Pressing this part stops a motor by bending a contact leaf open, and letting go must let the leaf close again. Heights are from the underside of the guide it works in. The guide has a 2.55 mm round hole at the bottom, a spring seat at 0.9, and from 5.0 upward a pocket about 4.9 x 4.7 mm whose floor ends the stroke. The return spring, 3.4 mm inside and 4.2 mm outside, must be 6.1 mm long at rest; it then pushes with 1.8 N, and with 4.5 N after 2 mm. The leaf lies 11.7 mm below the datum, 1.2 mm right of the axis; it must be pushed down 0.6 mm there and left alone at rest. The housing's top is at 10.5, and a fingertip must reach the button. It goes in from above and must not come out; 200,000 a year.

One moulding does the work of button, rod and retainer. The cap is 6.3 x 6 mm and stays 0.5 mm above the housing when fully pressed. Below it a 4.6 x 4.4 mm shank slides in the pocket, rests on the spring at 7.0 and meets the pocket's floor after 2 mm. The rod ends 1.4 mm above the leaf, so the last 0.6 mm of stroke bends it. Its tip is bevelled so that only the right-hand edge touches.

The rod is 2.4 mm wide and flattened to 1.6 mm, with barbs that catch under the guide. A 1 mm slit, 12 mm between its end centres, lets the sides close by 0.5 mm each as the barbs pass the hole. The barbs are 3.2 mm across: their corners need 0.39 mm, which leaves 0.11 mm a side for tolerance, and they catch by 0.33 mm. At 3.4 mm across the corners would need 0.51 mm, and the slit would shut first. Each side is 0.7 mm thick and held at both ends. It is rounded outside, which puts its outer face 0.39 mm from the neutral line: 24 x 0.39 x 0.39 / 12² = 2.5% strain, against 3.3% with barbs 3.4 mm across. Unfilled PA6 V0 takes that once. The mould parts on the plane through the axis and the barbs, and opens across it, the way the slit runs through, so slit and barbs need no slides.

The part in CadQuery (millimetres):

```python
"""Stop button. The guide's underside, from which the brief counts heights, is at z = 86.8 (TOWER_Z)."""

import math
import cadquery as cq

LEAF_SLOPE = 3
LEAF_ROOT_X = 18.5
NC_ROOT_Z = 74.4
LEAF_KNEE = 1.8
STOP_X = -5
BUTTON_TOP = 102
STEM_END = 93.8
TOWER_Z = 86.8
STOP_TRAVEL = 2
STOP_BITE = 0.6


def barbed_rod(tip, slit_end):
    """A button's flat rod, slit so that its barbs spring through the floor of the well"""
    slab = cq.Workplane("XY", origin=(0, 0, 70)).box(6, 1.6, 30, centered=(True, True, False))
    slit_top = STEM_END - 1.5
    slit = (
        cq.Workplane("XZ")
        .center(0, (slit_top + slit_end) / 2)
        .slot2D(slit_top - slit_end + 1, 1, 90)
        .extrude(1, both=True)
    )
    return (
        cq.Workplane("XZ")
        .polyline([
            (0, STEM_END), (1.2, STEM_END), (1.2, TOWER_Z), (1.6, TOWER_Z), (1.6, TOWER_Z - 0.3),
            (1.2, TOWER_Z - 1.4), (1.2, tip), (0, tip),
        ])
        .close()
        .revolve(360, (0, 0, 0), (0, 1, 0))
        .intersect(slab)
        .cut(slit)
    )


def leaf_z(root_z, x, side):
    """Height of a leaf's top at x; the closed leaf (side -1) rises from its root, the open one falls."""
    return root_z - side * (LEAF_ROOT_X - LEAF_KNEE - side * x) * math.tan(math.radians(LEAF_SLOPE))


cap = (
    cq.Workplane("XY", origin=(0, 0, BUTTON_TOP - 2.2))
    .box(6.3, 6, 2.2, centered=(True, True, False))
    .edges("|Y")
    .fillet(0.2)
)
stem = (
    cq.Workplane("XY", origin=(0, 0, STEM_END))
    .rect(4.6, 4.4)
    .extrude(BUTTON_TOP - 2.2 - STEM_END)
)

tip = leaf_z(NC_ROOT_Z, STOP_X + 1.2, -1) + STOP_TRAVEL - STOP_BITE
tip_bevel = (
    cq.Workplane("XZ")
    .polyline([(0.7, tip), (-1.3, tip), (-1.3, tip + 0.7)])
    .close()
    .extrude(1, both=True)
)

result = cap.union(stem).union(barbed_rod(tip, TOWER_Z - 6.5)).cut(tip_bevel)
```
